Two of these stand upright on the grapple's head plate and hang it from a CW05 quick coupler, so we need 600 a year. The coupler is 175 mm wide and goes between them; they stand 180 mm apart.

Take heights from the plate's top face and x from the slewing axis. The plate runs from x = -195 to 170.
- The coupler's 50 mm pin rests at x = -136, 85 mm up. It comes in from above, on the side towards the middle, then slides outward under your part.
- The coupler's lock enters from the other end. It bears up against a flat face 75 mm above the plate, from x = 117 to 160, and needs 25 mm of free height below that face at x = 117, more further out.

Grapple and load weigh 642 kg. With a factor of three for shock, that is 9.4 kN upward at the pin on each; count 10 kN. Mud and blows are normal.

All the working faces lie in one outline, so this is a flat profile, laser-cut from 19.05 mm S355 and welded to the head plate along a 331 mm foot.

The pin's seat is 50.5 mm across. The mouth is 52 mm wide, and the ramp opposite the tip curves round it, so the pin has the same gap all the way round the tip.

The section behind the pin decides the strength. It is 31 mm deep. The 10 kN acts 41 mm from its middle. In a straight bar that would give 136 MPa in bending, but the tight curve round the pin raises it to about 180 MPa at the seat. With 17 MPa in tension that makes about 200 MPa, nearly 60% of the 345 MPa that S355 yields at in this thickness. That leaves something for sideways knocks.

At the other end, a tongue with a flat underside at 75 mm takes the lock, and the recess below it widens outward. The top edge also has a hollow of 15 mm radius near x = 75.

The part in build123d (millimetres):

```python
"""Hook, lying flat: x from the slewing axis, y up from the head plate's top face, thickness along z."""

from math import asin, atan2, cos, degrees, dist, radians, sin
from build123d import *

T19 = 19.05


def polar(r, angle, centre=(0, 0)):
    return centre[0] + r * cos(radians(angle)), centre[1] + r * sin(radians(angle))


HOOK_T = T19
HOOK_SEAT, HOOK_TIP, HOOK_NOTCH = (-136, 85, -25.25), (-132, 119, 7), (75, 72, -15)  # the seat takes the CW05 coupler's 50 mm pin
HOOK_MOUTH = 52  # between the tip and the ramp, which curves round it
HOOK = [(-163, 0, 0), (168, 0, 0), (165, 9, 3), (116, 54, -5), (117, 70, -5), (160, 78, 3), (152, 89, 6), (104, 92, 12), HOOK_NOTCH, (55, 84, 4), (-13, 24, 93),
        (*HOOK_TIP[:2], -HOOK_TIP[2] - HOOK_MOUTH), HOOK_SEAT, HOOK_TIP, (-146, 82, 46)]


def belt(circles):
    """The outline that runs anticlockwise round (x, y, r): r > 0 a round corner, r < 0 a hollow one, 0 a sharp one."""
    pairs = list(zip(circles, circles[1:] + circles[:1]))
    ways = [degrees(atan2(b[1] - a[1], b[0] - a[0]) + asin((a[2] - b[2]) / dist(a[:2], b[:2]))) for a, b in pairs]
    with BuildSketch() as sketch:
        with BuildLine():
            for (a, b), way, next_way in zip(pairs, ways, ways[1:] + ways[:1]):
                Line(polar(a[2], way - 90, a), polar(b[2], way - 90, b))
                if b[2]:
                    turn = (next_way - way) % 360 - 360 * (b[2] < 0)
                    ThreePointArc([polar(b[2], way - 90 + share * turn, b) for share in (0, 0.5, 1)])
        make_face()
    return sketch.sketch


with BuildPart() as hook:
    extrude(belt(HOOK), HOOK_T)

result = hook.part
```
